An outdoor switchgear unit has one steel cabinet standing above and behind another. A brace on each flank stays the upper cabinet to the lower one.

- The two cabinets' side walls lie in one vertical plane on each flank.
- Each brace joins two M10 bolts whose centres are 1,065 mm apart. The line between them leans 14.5° from vertical.
- Under each nut lies a spring washer 23 mm in diameter, which needs a flat seat.
- When the unit is lifted by crane at twice its weight, a brace carries up to 2 kN, pull or push.
- It stands in rain and frost, from -45 to +40 °C.
- On one flank, a cover lying on the wall comes from behind to within 15.7 mm of the line between the bolts.
- The left and right flanks should take the same part.
- 800 are needed a year.

Push governs, because a flat strip this long would buckle. I take rolled S235 angle, 35 × 35 × 3 mm. Its weakest second moment is about 9,600 mm⁴, so it buckles at π² × 210,000 × 9,600 / 1,065² = 17.5 kN, well above 2 kN.

One leg lies on the walls and the other stands outward. The 11 mm holes are 20 mm from the heel. That leaves 17 mm to the standing leg and 15 mm to the edge, so the 23 mm washer lies flat and the edge just clears the cover. Bolt bearing is only 2,000 / (10 × 3) = 67 MPa.

Both ends run 16 mm past their holes. The two ends are therefore alike and, turned end for end, the part fits the other flank. Beside the cover, the standing leg must be on the side away from it: the heel is 20 mm from the line between the bolts, and the other way round it would foul the cover by 4.3 mm. It is sawn square from stock, drilled in a jig and powder-coated, with no bending or welding.

The model, in OpenSCAD:

```openscad
// Brace.

$fn = 96;

CLEAR_10 = 11;  // clearance hole for M10
ANGLE = 35;
ANGLE_T = 3;
ANGLE_GAUGE = 20;
BRACE_SPAN = 1065;
BRACE_END = 16;

eps = 0.1;

module angle_section() {
    heel = ANGLE_GAUGE;
    toe = ANGLE_GAUGE - ANGLE;
    polygon([
        [toe, 0],
        [toe, -ANGLE_T],
        [heel - ANGLE_T, -ANGLE_T],
        [heel - ANGLE_T, -ANGLE],
        [heel, -ANGLE],
        [heel, 0]
    ]);
}

module brace() {
    difference() {
        translate([0, 0, -BRACE_END])
            linear_extrude(BRACE_SPAN + 2 * BRACE_END)
                angle_section();

        for (z = [0, BRACE_SPAN])
            translate([0, eps, z])
                rotate([90, 0, 0])
                    cylinder(d = CLEAR_10, h = ANGLE_T + 2 * eps);
    }
}

brace();
```
